A hollow crossbeam anchors a switchgear truck by two 18 mm bolts that slide out of each end, and each end needs closing. The beam's end is 66 mm deep and 130 mm high. Measured from its front lower corner, the bolts' axes are 44 mm back, 47 and 107 mm up. A solid block flush with the beam's end guides them in 18.5 mm holes and takes all their side load; it offers M5 threads 28 and 56 mm back, at heights of 11 and 120 mm. Withdrawn, the bolts still stand 1 mm out of the beam's end. Shot, they must stand at least 18 mm clear of the cover. They reach 23 mm beyond the beam's end. Two covers go on each truck, 1200 a year.

The cover only has to close the end and hide the withdrawn bolts, so it is a flat plate the size of the beam, 66 × 130 mm with 6 mm corners. At 3 mm thick it stands 2 mm beyond the withdrawn tips, so no bolt catches as the truck rolls in, and 20 mm of each shot bolt stands clear of it. The pan heads of the cover's screws stand 3.7 mm out from it, and the cubicle must leave them room: a flat wall that clears them gets less than 16.3 mm of each bolt.

The bolt holes are 19 mm. That is wider than the guide block's, so the block touches first and the cover's screws see no anchoring load. Four 5.5 mm holes take M5 screws. With no bends or countersinks, the same piece turned over fits the other end. It is laser-cut from S235, tumbled to take off the edges, and powder-coated.

The model, in CadQuery:

```python
"""End cover. x runs back and y up, in the truck's coordinates: the beam's front lower corner lies at (-8, 573)."""

import cadquery as cq


def grid(us, vs):
    return [(u, v) for u in us for v in vs]


STEP_Y = 58
BEAM_Y = -8
BEAM_Z = (573, 703)
BOLT_D = 18
BOLT_Y = 36
BOLT_Z = (620, 680)
COVER_SCREWS = grid((20, 48), (584, 693))

cover = (
    cq.Workplane("XY")
    .center((BEAM_Y + STEP_Y) / 2, sum(BEAM_Z) / 2)
    .rect(STEP_Y - BEAM_Y, BEAM_Z[1] - BEAM_Z[0])
    .extrude(3)
    .edges("|Z")
    .fillet(6)
)
bolt_holes = cq.Workplane("XY").pushPoints(grid([BOLT_Y], BOLT_Z)).circle((BOLT_D + 1) / 2).extrude(3)
screw_holes = cq.Workplane("XY").pushPoints(COVER_SCREWS).circle(5.5 / 2).extrude(3)

result = cover.cut(bolt_holes).cut(screw_holes)
```
